Under a pool robot, a scrub brush lies in upward saddles of the frame, and this cover holds its bearings there. Take the frame's flat underside as zero, with x from the middle. The brush's axis is 15 mm above it. Its four bearings, 28 mm across and 8 mm wide, begin at x 2 and 138 on either side. Between them, from x 14 to 134, fins of 34.5 mm radius must reach the pool floor, which is 18 mm below the underside. Pilot holes for 5 mm screws are at x 0 and ±118, 43.5 mm to either side of the axis. A jammed brush presses an outer bearing down with about 110 N. Chlorinated water; 20,000 a year.

The fins need almost all the area, so what remains is a frame: two rails and three bridges round two openings of 124 x 74 mm. At 2.5 mm thick it leaves 15.5 mm of clearance over the pool floor, and 11 mm under the screw heads.

Each bearing rests on a 2.8 mm rib shaped to its 28 mm circle. The ribs stand on the bridges, which pass the load to the screws. They rise 9 mm above the plate, past the bearing's lowest point, so they also steady it sideways.

Plain end bridges, held only by the six screws, are too weak for the 110 N. They are 11 mm wide and 2.5 mm thick, with 74 mm free between the rails; even with built-in ends that gives 110 x 74 / 8 = 1,018 N mm on 11.5 mm³, or 89 MPa, and ABS yields at about 40. The nearest of the six also stand 24 mm further in, so the rail ends hang free. Each end bridge therefore has two more screws, at x 141.5 and 21 mm to either side of the axis. Between their heads two ribs under the bridge, 2.5 mm wide and 31 mm long, make it 7 mm deep; solid plastic of that depth would sink and cool slowly. The stress is 110 x 42 / 4 = 1,155 N mm on 47 mm³, or 25 MPa, in the middle and 55 x 5.5 / 11.5 = 26 MPa where the ribs end, and 11 mm stays clear over the pool floor, as under the heads.

The frame has no bosses for these four screws yet. Its designer is asked for them at the same places, 10 mm across, with 4 mm pilot holes 14.5 mm deep; the cover can't bear the 110 N without them.

It is out of the sun, so ABS will do, moulded in a plain two-part tool with the bearings' ribs in the core and the end bridges' in the cavity. Taking out ten screws frees both halves of the brush for cleaning hair out of them.

The model, in FreeCAD:

```python
"""Bottom cover. Here z = 0 is the pool floor; the frame's underside, the brief's zero, is at FLOOR_Z."""

import math
import FreeCAD as App
import Part
from FreeCAD import Vector

THIN = 2.5
DRAFT, RIB_DRAFT = 1.0, 0.6
PULLEY_Z = 140
MODULE = 2
PINION_TEETH, IDLER_TEETH, BRUSH_TEETH = 24, 35, 13
IDLER_Z = PULLEY_Z - MODULE * (PINION_TEETH + IDLER_TEETH) / 2
SCRUB_Z = IDLER_Z - MODULE * (IDLER_TEETH + BRUSH_TEETH) / 2
SCRUB_FROM = 14
SCRUB_TO = 134
SCRUB_BEARINGS = (2, 138)  # where each 6001 begins
BEARING_D = 28
BEARING_W = 8
FLOOR_Z = 18
TUB_X = 149
TUNNEL_Y = 37
COVER_SCREWS = [(x, y) for x in (-118, 0, 118) for y in (-43.5, 43.5)]
END_X = 141.5  # middle of an end bridge
END_SCREWS = [(x, y) for x in (-END_X, END_X) for y in (-21, 21)]  # beside the outer bearings, in bosses asked of the frame
END_DEPTH, END_RIB_L = 7, 31  # an end bridge's depth with its ribs, which stop short of the screw heads


def slope(degrees):
    return math.tan(math.radians(degrees))


def sketch(outline, z):
    """A rectangular wire at height z, its corners rounded if the outline has a radius."""
    u0, u1, v0, v1, radius = outline
    if not radius:
        return Part.makePolygon([Vector(u0, v0, z), Vector(u1, v0, z), Vector(u1, v1, z), Vector(u0, v1, z), Vector(u0, v0, z)])
    centres = [
        (u0 + radius, v0 + radius, 180),
        (u1 - radius, v0 + radius, 270),
        (u1 - radius, v1 - radius, 0),
        (u0 + radius, v1 - radius, 90),
    ]
    arcs = []
    for u, v, start in centres:
        angles = [math.radians(start + turn) for turn in (0, 45, 90)]
        arcs.append([Vector(u + radius * math.cos(a), v + radius * math.sin(a), z) for a in angles])
    edges = []
    for here, there in zip(arcs, arcs[1:] + arcs[:1]):
        edges.append(Part.Arc(*here).toShape())
        edges.append(Part.LineSegment(here[-1], there[0]).toShape())
    return Part.Wire(edges)


def inset(outline, gap):
    """The same outline, gap further inside."""
    u0, u1, v0, v1, radius = outline
    return u0 + gap, u1 - gap, v0 + gap, v1 - gap, radius and max(radius - gap, 0.3)


def span(u0, u1, v0, v1, radius=0):
    return u0, u1, v0, v1, radius


def oblong(w, h, radius=0, u=0, v=0):
    return span(u - w / 2, u + w / 2, v - h / 2, v + h / 2, radius)


def prism(outline, start, end, draft=DRAFT):
    """The outline at start, drawn in by the draft at end."""
    drawn_in = inset(outline, abs(end - start) * slope(draft))
    return Part.makeLoft([sketch(outline, start), sketch(drawn_in, end)], True, True)


def left_and_right(*shapes):
    return [*shapes, *(shape.mirror(Vector(0, 0, 0), Vector(1, 0, 0)) for shape in shapes)]


def make_bottom_cover():
    """Two rails and three bridges that hold the scrub brush's bearings up in their saddles."""
    cover = prism(oblong(2 * TUB_X - 4, 104, 6), FLOOR_Z, FLOOR_Z - THIN)
    for window in left_and_right(prism(span(SCRUB_FROM - 2, SCRUB_TO + 2, -TUNNEL_Y, TUNNEL_Y, 3), FLOOR_Z, FLOOR_Z - THIN, -DRAFT)):
        cover = cover.cut(window)
    ribs = []
    for x in SCRUB_BEARINGS:
        rib = prism(oblong(THIN + 0.3, BEARING_D - 0.2, 0, x + BEARING_W / 2), FLOOR_Z, SCRUB_Z - 6, RIB_DRAFT)
        bearing = Part.makeCylinder(BEARING_D / 2, BEARING_W, Vector(x, 0, SCRUB_Z), Vector(1, 0, 0))
        ribs += left_and_right(rib.cut(bearing))
    # Ribs under the end bridges, against the pull of a jammed brush
    for dx in (-4.1, 4.1):
        ribs += left_and_right(prism(oblong(THIN, END_RIB_L, 0, END_X + dx), FLOOR_Z - 1, FLOOR_Z - END_DEPTH, RIB_DRAFT))
    cover = cover.multiFuse(ribs).removeSplitter()
    for x, y in COVER_SCREWS + END_SCREWS:
        cover = cover.cut(Part.makeCylinder(5.8 / 2, 10, Vector(x, y, 10)))
    return cover


result = make_bottom_cover()
Part.show(result)
```
